A 12.7 kg battery stands on the steel tray of an unsprung tracked carrier and has to be held down. It is 264 mm wide and 160 mm high, and rests on a 3 mm rubber mat. Stops on the tray hold it fore and aft. Two foam pads, 5 mm thick and to be squeezed by 1.5 mm, lie on the lid 108 mm each side of the middle. The tray has an M5 thread on each side, 150 mm from the middle, and ends at 163 mm. Allow for three times the battery's weight upward. Rain reaches the place, and the battery must come out with simple tools. Fifty are needed a year.

Three times the weight is 373 N, or 187 N at each side. I hold the battery with one flat strip bent over it like a hat, with a foot and one screw on each side.

The pads sit near the legs, so the top bends on a lever of only 26 mm: 4.9 N m. In a 25 x 3 mm strip that is 130 MPa, fine for S235. A single pad in the middle would give about five times as much and fold the strip.

The inside height is 166.5 mm: mat, battery and the squeezed pads. The legs stand 0.5 mm off the battery's sides, so they also keep it from shifting sideways. The feet reach 161 mm and stay on the tray, with 5.5 mm holes at 150.

The strip is laser cut with its holes and bent four times to a 3 mm inside radius. It is zinc plated because it gets wet and is handled at every battery change.

CAD program (CadQuery, mm):

```python
"""Battery strap. Along X, standing on z = 0."""

import cadquery as cq

BOTH = (-1, 1)
BATTERY_W = 264
BATTERY_H = 160
MAT_T = 3
BATTERY_PLAY = 0.5
STRAP_T, STRAP_W, STRAP_R, STRAP_IN, STRAP_END, STRAP_SCREW_Y = 3, 25, 3, BATTERY_W / 2 + BATTERY_PLAY, 161, 150
PAD_T = 5
PAD_SQUEEZE = 1.5
CLEAR = {3: 3.4, 4: 4.5, 5: 5.5, 6: 6.6, 8: 9, 10: 11, 12: 13.5}

STRAP_H = MAT_T + BATTERY_H + PAD_T - PAD_SQUEEZE

out, top = STRAP_IN + STRAP_T, STRAP_H + STRAP_T
strap = (
    cq.Workplane("XZ")
    .polyline([
        (-STRAP_END, 0), (-STRAP_IN, 0), (-STRAP_IN, STRAP_H),
        (STRAP_IN, STRAP_H), (STRAP_IN, 0), (STRAP_END, 0),
        (STRAP_END, STRAP_T), (out, STRAP_T), (out, top),
        (-out, top), (-out, STRAP_T), (-STRAP_END, STRAP_T),
    ])
    .close()
    .extrude(STRAP_W / 2, both=True)
)

# the bends: inside, then outside
strap = strap.edges("|Y exc (<X or >X)").edges("not (<Z or >Z)").fillet(STRAP_R)
strap = strap.edges("|Y exc (<X or >X)").edges("<Z or >Z").fillet(STRAP_R + STRAP_T)

screws = (
    cq.Workplane("XY")
    .pushPoints([(way * STRAP_SCREW_Y, 0) for way in BOTH])
    .circle(CLEAR[5] / 2)
    .extrude(STRAP_T)
)

result = strap.cut(screws)
```
